- Connects two neighbouring AA cells in series at the end of an open battery bay: plus pole of one, minus spring of the other.
- 60,000 a year.
- Cells lie side by side, 14.7 mm apart, axes 7.15 mm above the bay's floor. The plus pole is 5.1 mm across.
- It stands against the bay's end wall, which is 13 mm high. The bay's floor is 1.6 mm thick and open underneath; slots can be put through it.
- Plastic shoulders 7.3 mm wide stand midway between cells, next to this part on one or both sides.
- A coil spring, 5 mm across, is soldered on at the minus cell. Another at the plus cell's far end presses that cell this way with about 11 N.
- Nothing covers the bay, so the cells must not jump out when the toy is bumped.
- Carries 0.9 A; must not rust in a child's hands.

Since the bay has no lid, this contact has to hold the cell as well as carry current. I emboss a bump 0.45 mm high above each cell's place, centred 11.1 mm up. The top of the plus pole is at 9.7, so the pole snaps in below the bump and the far spring keeps it there. Both places get one, so the piece is symmetrical and fits either way round.

It is blanked from 0.5 mm steel strip and nickel plated. The end wall backs it, so it need not be thicker. Steel is cheap, takes solder once plated, and 0.9 A is little for a strip 13 mm high.

The plate is 21.7 mm wide: it ends 3.5 mm outside each cell's axis and leaves room for the shoulders. Two tangs, 4 mm wide, go through the floor and are folded over beneath it, which fixes the contact without screws.

The part in OpenSCAD (millimetres):

```openscad
// Bridge contact. y points up, from 0 on the bay's floor; z points to the cells, from 0 on the end wall.

$fn = 96;

WALL = 1.6;
BEND_R = 0.3;
BAY_H = 13;
CELL_PITCH = 14.7;
CONTACT_T = 0.5;
CONTACT_W = 7;
CONTACT_H = BAY_H;
TANG_W = 4;
TANG_FOLD = 2.4;
DETENT_Z = 11.1;
DETENT_D = 0.8;
DETENT_H = 0.45;
eps = 0.01;

function arc(centre, r, from, to, steps = 24) =
    [for (i = [0:steps]) let (a = from + (to - from) * i / steps) centre + r * [cos(a), sin(a)]];

function detents(cells) = [for (k = [0:cells - 1]) [(k - (cells - 1) / 2) * CELL_PITCH, DETENT_Z]];

// A plate for so many cells.
module contact_outline(cells) {
    end = ((cells - 1) * CELL_PITCH + CONTACT_W) / 2;
    hull()
        for (side = [-1, 1]) {
            translate([side * (end - 0.5), 0.5]) circle(0.5);
            translate([side * (end - 1.5), CONTACT_H - 1.5]) circle(1.5);
        }
}

// A 45 degree cone that starts eps below z = 0.
module detent() {
    translate([0, 0, -eps])
        cylinder(h = DETENT_H + eps, r1 = DETENT_D / 2 + DETENT_H + eps, r2 = DETENT_D / 2);
}

// Embossed above each cell's place: the plus pole snaps under that bump, against the spring.
module contact_plate(cells) {
    difference() {
        union() {
            linear_extrude(CONTACT_T) contact_outline(cells);
            for (p = detents(cells)) translate([p[0], p[1], CONTACT_T]) detent();
        }
        for (p = detents(cells)) translate([p[0], p[1], 0]) detent();
    }
}

module tang_outline() {
    t = CONTACT_T;
    tip = CONTACT_T + TANG_FOLD;
    bend = [-WALL + BEND_R, t + BEND_R];
    polygon(concat(
        [[eps, 0]],
        arc(bend, BEND_R + t, 270, 180),
        [[-WALL - t, tip], [-WALL, tip]],
        arc(bend, BEND_R, 180, 270),
        [[eps, t]]
    ));
}

// Its tangs are folded over under the bay's floor once it is fitted.
module contact(cells) {
    contact_plate(cells);
    for (p = detents(cells))
        translate([p[0] - TANG_W / 2, 0, 0])
            rotate([90, 0, 90])
                linear_extrude(TANG_W) tang_outline();
}

contact(2);
```
